Design the left wall of an oak ballot box, which ties together the base, front, back and deck, and guides a drawer 58 mm high along its inner face. From the wall's lower front corner, on the inner face:
- the front board, 10 mm thick with level grain, covers heights 59 to 217 mm, flush with the wall's front edge and outer face; its lower inner edge has a 3 mm radius
- the deck's tongue, 10 mm high and 3.5 mm long, starts at height 59
- the back board, also with level grain, closes the rear at 150 mm, and the top lies at 217 mm
- 3 mm screws rise 18 mm from below, 40 and 110 mm back and 6 mm outward
- 1.4 × 25 nails come through the 10 mm front and back, 7 mm outward, at heights 67, 114, 161 and 208, and at the back also at 20

The front brings down up to 100 N, shared by two walls. Room humidity varies; 200 are needed yearly, at most 20 mm thick.

Front and back have level grain, so this wall's grain runs front to back and all of them grow in height together. It is oak, 12 mm thick, cut from an edge-glued panel because it measures 217 mm across the grain.

A notch 10 mm deep takes the front board. Its ledge at height 59 carries the load directly: 50 N on its flat 12 × 7 mm is 0.6 MPa. The notch's inner corner has the 3 mm radius that a router cutter leaves and the front board's edge matches. Below the ledge the wall runs on to the front edge beside the drawer.

The deck's groove is 10.2 mm high and 4 mm deep, which leaves 0.5 mm beyond the tongue and 8 mm of wood behind it. Notch and groove are routed with the inner face up.

The edge holes are drilled in a jig: 2.1 mm pilots 20 deep for the screws, and 1.2 mm pilots 12 deep for the nails, since oak splits near an edge.

CAD program (CadQuery, mm):

```python
"""Left side. Inner face up, at Z = 12: the origin is the lower front corner on the outer face, X runs back and Y up the wall. The grain runs from front to back and shows its end beside the drawer."""

import cadquery as cq

HEIGHT = 240
CASE_D = 160
BASE_T, SIDE_T, TOP_T, BACK_T = 12, 12, 11, 10
FRONT_T = 10
OPENING_H = 59
NOTCH_R = 3  # the cutter's corner in the sides' notch, and the front's edge that lies in it
FIT = 0.2
SIDE_D, SIDE_H = CASE_D - BACK_T, HEIGHT - BASE_T - TOP_T
FRONT_H = SIDE_H - OPENING_H
PIN_PILOT = 1.2
PIN_INSET, PIN_START, PIN_PITCH, PIN_ROWS = 5, 8, 47, 4
PIN_ZS = [OPENING_H + PIN_START + i * PIN_PITCH for i in range(-1, PIN_ROWS)]  # above the base; the front has all but the lowest
PIN_BITE = 12  # depth of the pilots in end grain
SCREW_L = 30
SCREW_PILOT = 2.1
SCREW_YS = (40, 110)  # in each side; the rear one goes through a slot of the base
PILOT_DEEP = SCREW_L - BASE_T + 2
DECK_TONGUE = 10
DECK_GROOVE = 4

notch = (
    cq.Workplane("XY", origin=(0, OPENING_H, 0))
    .box(FRONT_T, FRONT_H, SIDE_T, centered=False)
)
groove = (
    cq.Workplane("XY", origin=(0, OPENING_H, SIDE_T - DECK_GROOVE))
    .box(SIDE_D, DECK_TONGUE + FIT, DECK_GROOVE, centered=False)
)

side = (
    cq.Workplane("XY")
    .box(SIDE_D, SIDE_H, SIDE_T, centered=False)
    .cut(notch)
    .edges("|Z")
    .edges(cq.selectors.NearestToPointSelector((FRONT_T, OPENING_H, SIDE_T / 2)))
    .fillet(NOTCH_R)
    .cut(groove)
)
side = (
    side.copyWorkplane(cq.Workplane("XZ"))
    .pushPoints([(y, SIDE_T / 2) for y in SCREW_YS])
    .hole(SCREW_PILOT, PILOT_DEEP)
)
side = (
    side.copyWorkplane(cq.Workplane("ZY", origin=(FRONT_T, 0, 0)))
    .pushPoints([(PIN_INSET, z) for z in PIN_ZS[1:]])
    .hole(PIN_PILOT, PIN_BITE)
)
side = (
    side.copyWorkplane(cq.Workplane("YZ", origin=(SIDE_D, 0, 0)))
    .pushPoints([(z, PIN_INSET) for z in PIN_ZS])
    .hole(PIN_PILOT, PIN_BITE)
)

result = side
```
